- The dark band round the front of a robot vacuum cleaner's bumper. Infrared lamps and receivers look out through it; the owner must not see them.
- Datum: robot centre on the floor.
- It lies on a half-round wall whose outside radius is 162.95 at z = 36 and 162.7 at z = 61.5. The wall is opaque, with an opening before every lamp and receiver. Double-sided tape holds the window to it.
- Below it, at z = 36, a rubber strip stands out to radius 166.4. Above it, at z = 61.5, a cover ends at radius 165.1, and the window must not stand proud of it.
- The bumper's ends lie 4.5 ahead of the robot's centre line.
- Seven lamp and receiver pairs and two 38 kHz receivers sit behind it, spread over ±74°.
- Furniture rubs it; the strip below takes the blows.
- Needed: 100,000 a year.

The band must be black to the eye and clear to infrared. Polycarbonate with an infrared-passing dye does both, and it is tough enough for a part that meets chair legs. A polished mould keeps the surface from scattering the beams.

It is a plain half ring, 2 mm thick and 25.5 mm high. Its inside leans 0.6° with the wall, so it beds on all of the wall between the openings, and the lean is also the mould's draft. The outside comes to radius 164.7 at the top, 0.4 mm inside the cover, and well behind the rubber strip. The even thickness means that every sensor looks through the same wall.

There are no clips or holes, which would show as marks in a glossy face. The tape is cut away at the wall's openings, to stay out of the beams. Its thickness is not drawn: 0.15 mm of tape brings the top out to radius 164.85, still 0.25 mm inside the cover. The ends are cut square at 4.5 mm from the centre line, flush with the bumper's ends.

The part in build123d (millimetres):

```python
"""Sensor window."""

import math
from build123d import *

THIN = 2.0
DEEP_DRAFT = 0.6
BAND_Z = 61.5
SEAM_Z = 36
LEDGE_Z = 22
BUMPER_GAP = 4.5
SKIRT_R = 163.1


def lean(height, draft=DEEP_DRAFT):
    """How far a drafted wall leans over a height."""
    return height * math.tan(math.radians(draft))


def outline(points, corner=0):
    with BuildSketch() as sketch:
        Polygon(*points, align=None)
        if corner:
            fillet(sketch.vertices(), corner)
    return sketch.face()


def box(x0, x1, y0, y1, corner=0):
    return outline([(x0, y0), (x1, y0), (x1, y1), (x0, y1)], corner)


def prism(face, z0, z1):
    return Solid.extrude(face.moved(Pos(0, 0, z0)), (0, 0, z1 - z0))


def skirt_r(z):
    return SKIRT_R - lean(z - LEDGE_Z)


with BuildPart() as window:
    with BuildSketch(Plane.XZ):
        Polygon(*[(skirt_r(z) + t, z) for t, z in ((0, SEAM_Z), (THIN, SEAM_Z), (THIN, BAND_Z), (0, BAND_Z))], align=None)
    revolve(axis=Axis.Z)
    add(prism(box(-200, 200, -200, -BUMPER_GAP), SEAM_Z, BAND_Z), mode=Mode.INTERSECT)  # square ends, which the parting crosses

result = window.part
```
